The walls of an H0 passenger van are made as two equal pieces, each with one side and one end. Turned half round, the second closes the box. Heights are from the floor's top, lengths from the van's middle.

- Floor: 0.5 thick, with 3 × 0.8 slots. Two lie 10.2 off centre at ±20 along; two lie 8 off centre at 41.85 along. The walls must stay fixed to it.
- Roof: it rests on the end walls. Its underside has a 3.6 wide flat at height 26.75, then a 33 radius to each side. Its springy edges carry inward lips with their tops at height 22.4 and tips 16.2 off centre; the wall must hold these. Roof pips start at ±42.2 along.
- Six windows a side and one in the end.
- People lift the van by its sides; that must not free the roof.
- Colour is applied after forming.
- 200,000 a year.

DC01 sheet of 0.3 mm bends sharply enough for folded tabs, so the walls need no screws or glue. A progressive die makes the whole L, which is then tinned and painted. The tabs stay straight until assembly.

Two tabs on the side wall's sill and two under the end wall go through the floor and fold beneath it. Two more lock each corner seam, through slots in the other half's flange.

The roof's catches are the upper corners of the end wall. Their rounded tips reach 16.54 mm off centre, 0.34 mm past the lip's tip, with a 30° lead for snapping on. As they lie in the end wall's own plane, a squeeze on the sides hardly shifts them. A 4 mm flange along the top of the side wall, sloped 21° to lie under the roof, stiffens it where fingers press.

Window frames stand 0.2 mm proud and the waist bead 0.25 mm. The bead stops short of the corners, so the folds stay in flat metal.

CAD program (FreeCAD, mm):

```python
"""Body half. One side wall and one end wall; the tabs are folded once the halves stand on the floor.

Heights (_Z) count from 17.1 below the floor's top, which is at FLOOR_Z.
"""

from math import cos, pi, radians, sin, tan
import FreeCAD as App
import Part
from FreeCAD import Vector

FRAME_T = 0.5
FLOOR_Z = 17.1
UNDER_Z = FLOOR_Z - FRAME_T
TIN, TIN_R, FOLD_R, BODY_W, EAVE_Z = 0.3, 0.3, 0.15, 31.6, 40.5
BODY_Y, SEAM_W, SEAM_Y, SILL_Y = 42, 4.5, 39.7, 37
END_WINDOW, END_WINDOW_Z, WINDOW_R, SASH_W, SASH_H = (6.4, 8.8), 33.1, 0.8, 0.5, 0.2
SIDE_WINDOW, SIDE_WINDOW_Z, WINDOWS, WINDOW_PITCH = (8, 8.2), 33.4, 6, 12.4
BEAD_Z, BEAD_W, BEAD_R, BEAD_H = 27.3, 0.5, 0.2, 0.25
END_BEAD_X, END_BEAD_L, SIDE_BEAD_L = 9.3, 8.8, 76  # the bead stops short of the corners
TAB_W, TAB_L, SLOT_W, SLOT_L = 2.4, 1.8, 0.8, 3
SILL_TAB_X, SILL_TAB_Y, END_TAB_X, SEAM_TAB_Z = 10.2, 20, 8, (22, 35)
CANT_W, CANT_SLOPE = 4, 21  # the side wall's top flange
CATCH_X, CATCH_Z, CATCH_LEAD = 16.65, 39.55, 30  # the end wall's corners catch in the roof's curls
CORNER_Z = 39.2  # the corner bends end in a relief under the catches
ROOF_R = 33
CROWN_Z = 43.85
CROWN_W = 3.6  # a flat along the ridge carries the pips


def step(point, length, angle):
    """The point that lies length further on, at that angle."""
    return point[0] + length * cos(radians(angle)), point[1] + length * sin(radians(angle))


def shift(x, y, z):
    """Placement that only moves."""
    return App.Placement(Vector(x, y, z), App.Rotation())


def placed(shape, at):
    """A copy of shape, placed at."""
    shape = shape.copy()
    shape.Placement = at * shape.Placement
    return shape


def section(sheet, w, t, r, *points):
    """Bent strip centred on the plane sheet, w wide, t thick about the line through points, with inside radius r."""
    def beside(point, heading):
        return point + Vector(-heading.y, heading.x, 0) * (t / 2)

    points = [Vector(p[0], p[1], -w / 2) for p in points]
    last = beside(points[0], (points[0] - points[1]).normalize())
    edges = []
    # Along one side of the line, then back along the other
    for run in (points, points[::-1]):
        legs = [(b - a).normalize() for a, b in zip(run, run[1:])]
        start = beside(run[0], legs[0])
        edges.append(Part.makeLine(last, start))
        last = start
        for corner, into, out in zip(run[1:], legs, legs[1:]):
            half = into.getAngle(out) / 2
            reach = (r + t / 2) * tan(half)
            inward = (out - into).normalize()
            centre = corner + inward * ((r + t / 2) / cos(half))
            start = beside(corner - into * reach, into)
            if (start - last).Length > 0.001:
                edges.append(Part.makeLine(last, start))
            last = beside(corner + out * reach, out)
            middle = centre - inward * (start - centre).Length
            edges.append(Part.Arc(start, middle, last).toShape())
        end = beside(run[-1], legs[-1])
        edges.append(Part.makeLine(last, end))
        last = end
    return placed(Part.Face(Part.Wire(edges)).extrude(Vector(0, 0, w)), sheet)


def block(w, l, h, r):
    """Centred box with its upright edges rounded."""
    box = Part.makeBox(w, l, h, Vector(-w / 2, -l / 2, -h / 2))
    return box.makeFillet(r, [e for e in box.Edges if abs(e.CenterOfMass.z) < h / 4])


def pad(w, l, r, h):
    """One face of an emboss: a flat top w x l, with walls at 45 degrees, on a footing sunk by h."""
    blank = block(w + 2 * h, l + 2 * h, 2 * h, r + h)
    return blank.makeChamfer(h, [e for e in blank.Edges if e.CenterOfMass.z > h / 2])


def across(y):
    """The x-z plane at y; its normal points toward -y."""
    return App.Placement(Vector(0, y, 0), App.Rotation(Vector(1, 0, 0), 90))


folded = True

t, bend = TIN, FOLD_R + TIN / 2
x, y, sill, under = (BODY_W - t) / 2, BODY_Y - t / 2, FLOOR_Z + t / 2, UNDER_Z - t / 2
foot, corner = FLOOR_Z + t + TIN_R, BODY_W / 2 - t - TIN_R


def tab(sheet, points, heading, turn):
    """A tab through points; past the last it is folded by turn, or still runs straight on."""
    if folded:
        points = [*points, step(points[-1], TAB_L, heading + turn)]
    else:
        points = [*points[:-1], step(points[-1], TAB_L - (2 - pi / 2) * bend, heading)]
    return section(sheet, TAB_W, t, FOLD_R, *points)


body = section(
    shift(0, 0, (foot + CORNER_Z) / 2), CORNER_Z - foot, t, TIN_R,
    (-x, -SEAM_Y + bend), (-x, y), (x - t, y), (x - t, BODY_Y - SEAM_W),
)

lead = step((CATCH_X, CATCH_Z), 2 * (CROWN_Z - CATCH_Z), 90 + CATCH_LEAD)
right = [Vector(*step((CROWN_W / 2, CROWN_Z - ROOF_R), ROOF_R, a)) for a in (0, 45, 90)]
left = [Vector(*step((-CROWN_W / 2, CROWN_Z - ROOF_R), ROOF_R, a)) for a in (90, 135, 180)]
arch = Part.Face(Part.Wire([
    Part.Arc(*right).toShape(),
    Part.makeLine(right[-1], left[0]),
    Part.Arc(*left).toShape(),
    Part.makeLine(left[-1], right[0]),
])).extrude(Vector(0, 0, t))
outline = [(-corner, FLOOR_Z), (corner - t, FLOOR_Z), (corner - t, CATCH_Z), (CATCH_X, CATCH_Z), lead,
           (-lead[0], lead[1]), (-CATCH_X, CATCH_Z), (-corner, CATCH_Z)]
wall = Part.Face(Part.makePolygon([Vector(*p) for p in outline + outline[:1]])).extrude(Vector(0, 0, t))
wall = wall.common(arch)
wall = wall.makeFillet(t / 2, [e for e in wall.Edges if abs(e.CenterOfMass.x) > CATCH_X - 0.01])
body = body.fuse(placed(wall, across(BODY_Y)))

# The sill, and the flange under the roof that stiffens the side wall against a grip
for points in (
    [(-x, foot + 1), (-x, sill), (-SILL_TAB_X - 1, sill)],
    [(-x, CORNER_Z), (-x, EAVE_Z), step((-x, EAVE_Z), CANT_W, CANT_SLOPE)],
):
    body = body.fuse(section(across(0), 2 * SILL_Y, t, TIN_R, *points))

# Tabs through the floor and through the other half's seam flange
for tab_y in (-SILL_TAB_Y, SILL_TAB_Y):
    body = body.fuse(
        tab(across(tab_y), [(-SILL_TAB_X - 1, sill), (-SILL_TAB_X, sill), (-SILL_TAB_X, under)], -90, -90))
upright = App.Rotation(Vector(0, 1, 0), Vector(0, 0, 1), Vector(1, 0, 0))
for tab_x in (-END_TAB_X, END_TAB_X):
    body = body.fuse(
        tab(App.Placement(Vector(tab_x, 0, 0), upright), [(y, FLOOR_Z), (y, under)], -90, -90))
for z in SEAM_TAB_Z:
    body = body.fuse(
        tab(shift(0, 0, z), [(-x, -SEAM_Y + 1), (-x, -SEAM_Y), (-x + 2 * t, -SEAM_Y)], 0, 90))
    body = body.cut(
        Part.makeBox(t, SLOT_W, SLOT_L, Vector(x - 1.5 * t, SEAM_Y - SLOT_W / 2, z - SLOT_L / 2)))

# Waist bead, and windows with raised frames
end = App.Placement(Vector(0, BODY_Y, 0),
                    App.Rotation(Vector(-1, 0, 0), Vector(0, 0, 1), Vector(0, 1, 0)))
side = App.Placement(Vector(-BODY_W / 2, 0, 0),
                     App.Rotation(Vector(0, -1, 0), Vector(0, 0, 1), Vector(-1, 0, 0)))
windows = [
    ([end * shift(0, END_WINDOW_Z, 0)], END_WINDOW),
    ([side * shift((k - (WINDOWS - 1) / 2) * WINDOW_PITCH, SIDE_WINDOW_Z, 0) for k in range(WINDOWS)],
     SIDE_WINDOW),
]
beads = [
    ([end * shift(u, BEAD_Z, 0) for u in (-END_BEAD_X, END_BEAD_X)], END_BEAD_L),
    ([side * shift(0, BEAD_Z, 0)], SIDE_BEAD_L),
]
forms = [(places, pad(l, BEAD_W, BEAD_R, BEAD_H)) for places, l in beads]
forms += [(places, pad(w + 2 * SASH_W, h + 2 * SASH_W, WINDOW_R + SASH_W, SASH_H))
          for places, (w, h) in windows]
for places, form in forms:
    body = body.fuse([placed(form, at) for at in places])
for places, form in forms:
    body = body.cut([placed(form, at * shift(0, 0, -t)) for at in places])
for places, (w, h) in windows:
    opening = block(w, h, 2 * t, WINDOW_R)
    body = body.cut([placed(opening, at) for at in places])

result = body.removeSplitter()
Part.show(result)
```
